- Stops the outer half of a rotary union from turning with a robot's gripper.
- Datum: the underside of a 5 mm steel bracket, which is fixed and may be drilled.
- Straight below, the union has a socket, 12 mm bore and 22 mm deep, whose mouth is 177 mm under the datum. A set screw in the socket's side, 8 mm below the mouth, clamps what is put in.
- The socket is 94 mm from the union's axis. Seal drag and the tug of a hose come to 10 Nm about that axis.
- The union is lowered away for service.
- Dust and frequent wiping. 300 a year.

10 Nm at 94 mm is a side force of 106 N at the socket. A plain bright bar of stainless 304, 12 mm thick to fit the bore, can carry it: over 177 mm the moment is 18.8 Nm, and the stress about 118 MPa at the tapped upper end. The end moves about 1 mm, which does no harm because the union's own bearings keep it centred.

The rod is 195 mm long. It enters the socket by 18 mm, well past the set screw, and stays 4 mm clear of the bottom, so that the bracket's height needn't be exact.

The upper end has an M6 thread, 14 mm deep. A screw through the bracket pulls the rod's flat end tight against it. Both ends are faced and chamfered. For service the set screw is loosened and the union slides off downward.

CAD program (CadQuery, mm):

```python
"""Torque rod, upright: z = 0 is its lower end, in the union's socket; the bracket's underside is at z = 195."""

import cadquery as cq

LEAD_IN = 0.5  # chamfer on turned ends and on the mouths of seats
PITCH = {3: 0.5, 4: 0.7, 5: 0.8, 6: 1, 8: 1.25, 10: 1.5, 12: 1.75, 16: 2, 20: 2.5, 24: 3}  # ISO 261

TORQUE_ROD = (12, 195)  # diameter, length
TORQUE_ROD_HOLE = (6, 14)  # thread, depth

d, length = TORQUE_ROD
m, depth = TORQUE_ROD_HOLE

result = (
    cq.Workplane("XY")
    .circle(d / 2)
    .extrude(length)
    .faces("<Z or >Z")
    .edges()
    .chamfer(LEAD_IN)
    # the full diameter of the drill goes past the blind thread
    .faces(">Z")
    .workplane()
    .hole(m - PITCH[m], depth + 2 * PITCH[m])
    .faces(">Z")
    .workplane()
    .hole(m, depth)
)
```
